A steel die must reach 230 °C in a few seconds from 40 W. The heat comes from 1 m of enamelled wire, wound doubled at 0.3 mm pitch. Your part carries the wire and brings the heat into the die.

Datum: rear face of the die's collar, distances toward the rear. The die has an M4 x 0.5 thread from 1.1 to 4.4, a 3.3 mm shank to 7.3, then a thin neck to 8.8 that must not be touched or twisted, and a 3.15 mm tail to 13.8. The collar has spanner flats. The cavity that needs the heat lies from 0.8 to 3.8. A heat sink starts at 9.1 and must stay cool. The surrounding chamber is 18 mm across.

The winding's ends join a 1.2 mm lead, which has to be tied down here. The wire's enamel should not be the only insulation. One per die head, 60 a year.

Fast heating wants little mass and good conduction, so I turn the spool from aluminium. Doubled, the wire is 0.5 m long; on an 8 mm rim that makes 20 turns, or 6 mm at 0.3 pitch.

The M4 x 0.5 thread sits in a web 4 mm long at the front. It covers the cavity, so the heat enters where it is needed. Behind the web the spool is bored out to 6.4 mm, leaving a 0.8 mm rim that saves mass and stays clear of shank and neck. At 8.4 mm long it ends 0.7 mm short of the heat sink.

A slot in the rear end, 1.5 wide and 1 deep, takes the tightening tool, a tube with two tongues that passes over the die's tail, while a spanner holds the collar. No torque reaches the neck.

Behind the winding is a land 7.6 mm across. Two 1 mm holes in it, 40° apart, let the lead be laced down. The rim is hard anodised 0.04 mm, a second insulation under the enamel. The thread is plugged in the bath: half the coat grows outward, which would take 0.08 mm off the pitch diameter and could jam it on the die.

CAD program (build123d, mm):

```python
"""Heater spool. Tightened by its slot against a spanner on the die's collar, before it is wound, so that no torque passes a neck.
With the die's hot zone it holds 0.9 J/K: 40 W bring it to 230 C in 5 s. Deburred and hard anodised 0.04, it insulates by itself against the wire's 85 V peak.
It outgrows the wire by 0.22 %: 370 MPa in hard-drawn wire that yields at 700, and nothing to the polyimide varnish, which stretches 10 %."""

import math
from build123d import *

HOT_D = 4
SPOOL_D, SPOOL_RIM, SPOOL_L, SPOOL_WEB, SPOOL_SLOT, SPOOL_SLOT_DEEP = 8, 0.8, 8.4, 4, 1.5, 1
SPOOL_LAND_D, SPOOL_LAND_L, SPOOL_EDGE = 7.6, 2, 0.2  # the smooth land behind the winding
LACE_D, LACE_Z, LACE_TURNS = 1, 7.2, (20, -20)  # holes by which the heater's lead is laced to that land
Z = (0, 0, 1)
DOWN = (0, 0, -1)
UP, UNDER = (Align.CENTER, Align.CENTER, Align.MIN), (Align.CENTER, Align.CENTER, Align.MAX)


def seat(point, z_dir=Z, x_dir=None):
    return Plane(origin=point, x_dir=x_dir, z_dir=z_dir).location


def rod(spots, d, length, way=Z, mode=Mode.ADD):
    with Locations(*[seat(p, way) for p in spots]):
        Cylinder(d / 2, length, align=UP, mode=mode)


def drill(spots, d, depth, way=DOWN):
    rod(spots, d, depth, way, Mode.SUBTRACT)


def outline(corners, plane=Plane.XY):
    """A face from corners (u, v) or (u, v, radius)."""
    with BuildSketch(plane) as shape:
        with BuildLine():
            Polyline(*[c[:2] for c in corners], close=True)
        make_face()
        for u, v, radius in (c for c in corners if len(c) > 2):
            fillet(shape.vertices().sort_by_distance((u, v, 0))[0], radius)
    return shape.sketch


def turned(corners):
    revolve(outline(corners, Plane.XZ), Axis.Z)


LACE_WAYS = [(math.cos(math.radians(turn)), math.sin(math.radians(turn)), 0) for turn in LACE_TURNS]

rim, land, step = SPOOL_D / 2, SPOOL_LAND_D / 2, SPOOL_L - SPOOL_LAND_L
with BuildPart() as spool:
    turned([(0, 0), (rim - SPOOL_EDGE, 0), (rim, SPOOL_EDGE), (rim, step), (land, step + rim - land), (land, SPOOL_L - SPOOL_EDGE), (land - SPOOL_EDGE, SPOOL_L), (0, SPOOL_L)])
    for way in LACE_WAYS:
        drill([(0, 0, LACE_Z)], LACE_D, rim, way)
    drill([(0, 0, 0)], HOT_D, SPOOL_L, Z)
    drill([(0, 0, SPOOL_L)], SPOOL_D - 2 * SPOOL_RIM, SPOOL_L - SPOOL_WEB)
    with Locations((0, 0, SPOOL_L)):
        Box(SPOOL_SLOT, SPOOL_D + 1, SPOOL_SLOT_DEEP, align=UNDER, mode=Mode.SUBTRACT)

result = spool.part
```
